A drill press motor must slide back and forth to tension its belts. This part joins the motor to two slide bars.

Datum: the motor's foot face, midway between the bars, at the bars' height.
- Bars: 18 mm diameter, 38 mm either side, each with an M8 thread in its end.
- Motor: 11 kg, upright, shaft 80 mm behind the datum. M8 threads 62.5 mm either side, 12 and 112 mm below. Its feet reach 76 mm from the middle.
- Belts: 900 N towards the bars, up to 108 mm above them.
- A tensioning cam presses the front with 900 N, 62 to 72 mm to one side and 51 to 58 mm below the bars.
- The machine's head, 120 mm wide, comes within 12 mm of the feet's face.
- This part is earthed through its bolts to the motor.
- 1,500 a year.

The belts pull forward well above the bars and the cam pushes back below them, so together they tip the motor with 900 x (108 + 58) = 149 Nm. A flat 5 mm plate would survive that but flex, and the belts would run out of line. Folding both sides forward into 33 mm deep flanges makes it about 40 times as stiff in that direction, for one laser-cut blank and two bends.

The plate is 180 mm wide. Its bends begin 77.5 mm from the middle, so the motor's feet, which reach 76 mm, sit on flat metal, and the cam has a flat track too. The flanges stand 170 mm apart inside and pass either side of the 120 mm head.

Six 9 mm holes take the M8 bolts. S355 sheet is bent at a 7.5 mm inner radius. The plate is powder coated, with the bolt seats masked so that they carry the earth connection.

The model, in CadQuery:

```python
"""Motor plate. x runs back from the motor's foot face; z = 0 lies 208 mm below the brief's datum."""

import cadquery as cq

BAR_Y = 38
BAR_Z = 208
MOTOR_BOLTS = [(y, z) for y in (-62.5, 62.5) for z in (96, 196)]
PLATE_T, PLATE_BEND, PLATE_W, PLATE_FLANGE, PLATE_Z, PLATE_TAIL, PLATE_TAIL_R = 5, 7.5, 180, 33, (82, 229), 29, 20
PLATE_HOLES, PLATE_HOLE_D = MOTOR_BOLTS + [(-BAR_Y, BAR_Z), (BAR_Y, BAR_Z)], 9


def block(length, width, radius):
    """A block from the flange ends back towards the motor, with its two rear upright edges rounded."""
    return (
        cq.Workplane("XY", origin=(-PLATE_FLANGE, 0, PLATE_Z[0]))
        .box(length, width, PLATE_Z[1] - PLATE_Z[0], centered=(False, True, False))
        .edges("|Z and >X")
        .fillet(radius)
    )


y = (PLATE_W - PLATE_T) / 2
plate = block(PLATE_FLANGE, PLATE_W, PLATE_BEND + PLATE_T).cut(
    block(PLATE_FLANGE - PLATE_T, PLATE_W - 2 * PLATE_T, PLATE_BEND)
)

for side in (-y, y):
    tail = (
        cq.Workplane("XY", origin=(-PLATE_FLANGE, side, PLATE_Z[0] - PLATE_TAIL))
        .box(PLATE_FLANGE - PLATE_T - PLATE_BEND, PLATE_T, PLATE_TAIL, centered=(False, True, False))
        .edges("|Y and >X and <Z")
        .fillet(PLATE_TAIL_R)
    )
    plate = plate.union(tail)

holes = (
    cq.Workplane("YZ")
    .pushPoints(PLATE_HOLES)
    .circle(PLATE_HOLE_D / 2)
    .extrude(1.5 * PLATE_T, both=True)
)

result = plate.cut(holes)
```
